Joints of a small robot hand turn on this pin, which must last a million swings in dry rooms and come out again for service. It crosses an aluminium fork with 3 mm bores, 15.4 mm over its outer faces and with legs at least 1.84 thick, and between the legs it carries a part in two bronze bushes of 3 mm bore, each 2.5 long; in the tightest joint that part is 10 mm wide and centred. The load is 690 N across the pin at the peak. The pin must not turn in the soft fork, its ends may stand at most 1 mm beyond the faces and must fit recesses 4.3 mm across, and 2,700 are needed a year.

All the movement should happen in the bronze, so the pin has two diameters. A seat of 3.02 under the head, 1.8 long, is pressed into one fork leg; the rest is 2.97 and runs in the bushes.

It is turned from 420 stainless, hardened and ground. The far end is hollow for an M2 thread, and that is the weak section: half the load at about 3 mm bends it to roughly 510 MPa. Soft stainless would yield there.

The head is 4 mm across and 0.7 high. An M2 screw with a flat head closes the other end. The pin is 15.45 long under its head, 0.05 more than the fork, so the screw clamps on the pin and doesn't squeeze the legs together. A 1.5 mm hexagon in the head holds the pin while that screw is turned; without it the press seat would have to take the torque.

CAD program (CadQuery, mm):

```python
"""Pivot pin. A key in its head holds it while its screw is tightened or undone."""

import math
import cadquery as cq

PIVOT_D, PIVOT_GRIP, PIVOT_HEAD = 3, 15.4, 0.7
PIN_PLAY, PIN_PRESS = 0.03, 0.02  # a pin is ground to run in its link or bushes, and to a seat under its head that is fast in the fork
PITCH = {2: 0.4}


def lathe(*corners):
    """A solid of revolution about z from corners (r, z)."""
    return cq.Workplane("XZ").polyline(corners).close().revolve(360, (0, 0), (0, 1))


def blind_tap(d, depth, top):
    """The bore of a blind tapped hole that goes down from z = top."""
    r, core = d / 2, (d - PITCH[d]) / 2
    drill_depth = depth + 2 * PITCH[d]
    return lathe((0, top), (r, top), (r, top - depth), (core, top - depth), (core, top - drill_depth), (0, top - drill_depth - 0.6 * core))


def blind(d, depth, bottom):
    """A blind drilled hole that goes up from z = bottom."""
    r = d / 2
    return lathe((0, bottom), (r, bottom), (r, bottom + depth), (0, bottom + depth + 0.6 * r))


PIVOT_R, PIVOT_SEAT, PIVOT_KEY = (PIVOT_D - PIN_PLAY) / 2, (PIVOT_D + PIN_PRESS, 1.8), 1.5
SEAT_D, SEAT_L = PIVOT_SEAT
PIVOT_PIN_PROFILE = [(0, -PIVOT_HEAD), (1.7, -PIVOT_HEAD), (2, -0.4), (2, 0), (SEAT_D / 2, 0), (SEAT_D / 2, SEAT_L - 0.2), (PIVOT_R, SEAT_L),
                     (PIVOT_R, PIVOT_GRIP - 0.25), (1.33, PIVOT_GRIP + 0.05), (0, PIVOT_GRIP + 0.05)]

key = (
    cq.Workplane("XY", origin=(0, 0, -PIVOT_HEAD))
    .polygon(6, (PIVOT_KEY + 0.02) / math.cos(math.pi / 6))
    .extrude(PIVOT_KEY)
)

result = (
    lathe(*PIVOT_PIN_PROFILE)
    .cut(blind_tap(2, 4.8, PIVOT_GRIP + 0.05))
    .cut(blind(PIVOT_KEY, 2, -PIVOT_HEAD))
    .cut(key)
)
```
